Corner guard for the side of a pool robot: it takes knocks from pool walls and parcel handling, and is replaced when scuffed.

Datum: robot centre at floor level; x outward, y toward the nose, z up, mm. It sits on a flat seat at x = 201 in the side cover, which is 2.5 thick. The seat's inner edge runs through (y, z) = (101.6, 47.1), (105.7, 55.8), (113.6, 59.3), (118.6, 88.9), (111.6, 95.9). The cover's own edge is near y = 188 at the nose and z = 32 below; above, it slopes from z = 116 at y = 117 down to z = 94 at y = 174. The cover's outer face is at x = 214 at mid-height, crowned to R161. The heads of two cover screws, 6.7 across and 2.9 high, stand on the seat at (y, z) = (146, 78) and (130, 50).

Slots through the seat are 3.85 wide in y and 8 high, centred on z = 73, 75 and 51. Their catching edges are at y = 130.15, 176.85 and 171.85; the first slot lies on the +y side of its edge, the others on the −y side.

Flooded, the robot weighs 20 kg and meets a wall at 0.24 m/s, 0.6 J. 40,000 a year.

PP takes repeated knocks without cracking and lets snap hooks bend, so the guard needs no screws. It is a moulded shell with 2.2 mm walls. Its main face stands about 4 mm outside the cover's, so it meets the wall first.

Three hooks, 7.2 mm wide, reach back through the slots. One barb points away from the other two, so the guard cannot slide off sideways. Each barb laps its catching edge by 0.8 mm. Bending a leg 2.1 mm thick and about 17 mm long that far strains it by 1.5 x 2.1 x 0.8 / 17² = 0.9 %, which PP stands.

A window of about 6 x 9 mm in the face lies over each barb. The mould's steel reaches the barb through it, so the tool needs no slides.

CAD program (FreeCAD, mm):

```python
"""Bumper A."""

import math
import FreeCAD as App
import Part
from FreeCAD import Vector

WALL = 2.5
COVER_FACE = (214, 72)
COVER_CROWN = 150
SEAT_X, BUMPER_X, BUMPER_WALL = 201, 220, 2.2
BUMPER_ROWS = [(102, 36, 1), (102, 47, 1), (106, 55.5, 1), (114, 59, 1), (119, 89, 1), (112, 96, 1), (115, 114, 5), (122, 117, 10), (144, 108.5, 10), (176, 94.5, 6),
               (187, 84, 3), (188.5, 63, 3), (182, 40, 3), (171, 32.5, 4), (135, 32, 4)]
BUMPER_FIELD = [(95, 102), (126, 102), (179, 83), (192, 83), (192, 43), (173, 40), (118, 39), (95, 47)]
HOOKS = [(130, 73, -1), (177, 75, 1), (172, 51, 1)]  # y, z, and the way that the barb points
X, Y, Z = Vector(1, 0, 0), Vector(0, 1, 0), Vector(0, 0, 1)


def span(x0, x1, y0, y1):
    return [(x0, y0), (x1, y0), (x1, y1), (x0, y1)]


def inset(points, by):
    """A closed outline moved inward, by one distance or by one for each point."""
    points = [Vector(p[0], p[1], 0) for p in points]
    way = math.copysign(1, sum(a.cross(b).z for a, b in zip(points, points[1:] + points[:1])))
    moved = []
    for k, p in enumerate(points):
        a, b = (p - points[k - 1]).normalize(), (points[(k + 1) % len(points)] - p).normalize()
        moved.append(p + Z.cross(a + b) * (way * (by[k] if isinstance(by, list) else by) / (1 + a.dot(b))))
    return [(p.x, p.y) for p in moved]


def place(axis, at, points):
    """Points set square to an axis, given as (y, z) or (x, y)."""
    return [Vector(at, u, v) if axis == "x" else Vector(u, v, at) for u, v in points]


def outline(axis, at, points, radius=0):
    """A closed wire square to an axis. Its points are (y, z) or (x, y)."""
    spots = place(axis, at, points)
    if not radius:
        return Part.makePolygon(spots + spots[:1])
    corners = []
    for k, p in enumerate(spots):
        a, b = spots[k - 1] - p, spots[(k + 1) % len(spots)] - p
        half = a.getAngle(b) / 2
        leg = min(radius / math.tan(half), 0.48 * a.Length, 0.48 * b.Length)
        a.normalize()
        b.normalize()
        corners.append((p + a * leg, p + (a + b).normalize() * (leg * (1 - math.sin(half)) / math.cos(half)), p + b * leg))
    edges = []
    for k, c in enumerate(corners):
        edges += [Part.LineSegment(corners[k - 1][2], c[0]).toShape(), Part.Arc(*c).toShape()]
    return Part.Wire(edges)


def block(axis, start, end, points, draft=0.0):
    """An outline drawn along an axis from start to end; draft narrows it toward the end."""
    if not draft:
        return Part.Face(outline(axis, start, points)).extrude({"x": X, "z": Z}[axis] * (end - start))
    by = abs(end - start) * math.tan(math.radians(draft))
    narrowed = inset(points, by)
    first, last = place(axis, start, points), place(axis, end, narrowed)
    walls = [Part.Face(Part.makePolygon([a, b, c, d, a]))
             for a, b, c, d in zip(first, first[1:] + first[:1], last[1:] + last[:1], last)]
    ends = [Part.Face(outline(axis, start, points)), Part.Face(outline(axis, end, narrowed))]
    return Part.makeSolid(Part.makeShell(ends + walls))


def cover_face(out, z=COVER_FACE[1]):
    """All that lies inside the side cover's crowned outer face, moved out so far."""
    arc = [Vector(COVER_FACE[0] + out - h * h / (2 * COVER_CROWN), -200, z + h) for h in (-80, 0, 80)]
    corners = [arc[2], Vector(100, -200, z + 80), Vector(100, -200, z - 80), arc[0]]
    edges = [Part.Arc(*arc).toShape()] + [Part.LineSegment(a, b).toShape() for a, b in zip(corners, corners[1:])]
    return Part.Face(Part.Wire(edges)).extrude(Y * 400)


base = [row[:2] for row in BUMPER_ROWS]


def cap(wall, start):
    falls = lambda x: [wall + row[2] * (x - SEAT_X) / 20 for row in BUMPER_ROWS]
    return Part.makeLoft([outline("x", x, inset(base, falls(x)), 3) for x in (start, 222)], True, True)


field = BUMPER_X - 2.2 - COVER_FACE[0]
bumper = cap(0, SEAT_X).common(cover_face(field + 2.2, 68))
bumper = bumper.cut(block("x", 225, 205, inset(BUMPER_FIELD, -5), 25).cut(cover_face(field, 68)))
bumper = bumper.cut(cap(BUMPER_WALL, SEAT_X - 1).common(cover_face(field - BUMPER_WALL, 68)))
# three snap hooks, one against two, each with the window through which its barb is moulded
catch = SEAT_X - WALL - 0.05
for y, z, way in HOOKS:
    leg = [(x, y + way * u) for x, u in ((217, -2.6), (217, 0.65), (catch - 0.6, 0.65), (catch - 3, -0.7), (catch - 3, -1.8))]
    hook = block("z", z - 5, z + 5, leg).common(block("x", 217, 190, span(y - 10, y + 10, z - 3.6, z + 3.6), 0.6))
    bumper = bumper.fuse(hook.common(cover_face(field - 1, 68))).removeSplitter()
    bumper = bumper.cut(block("x", 223, catch, span(y - 0.5 * way, y + 5.3 * way, z - 4.3, z + 4.3), 0.6))

result = bumper.removeSplitter()
Part.show(result)
```
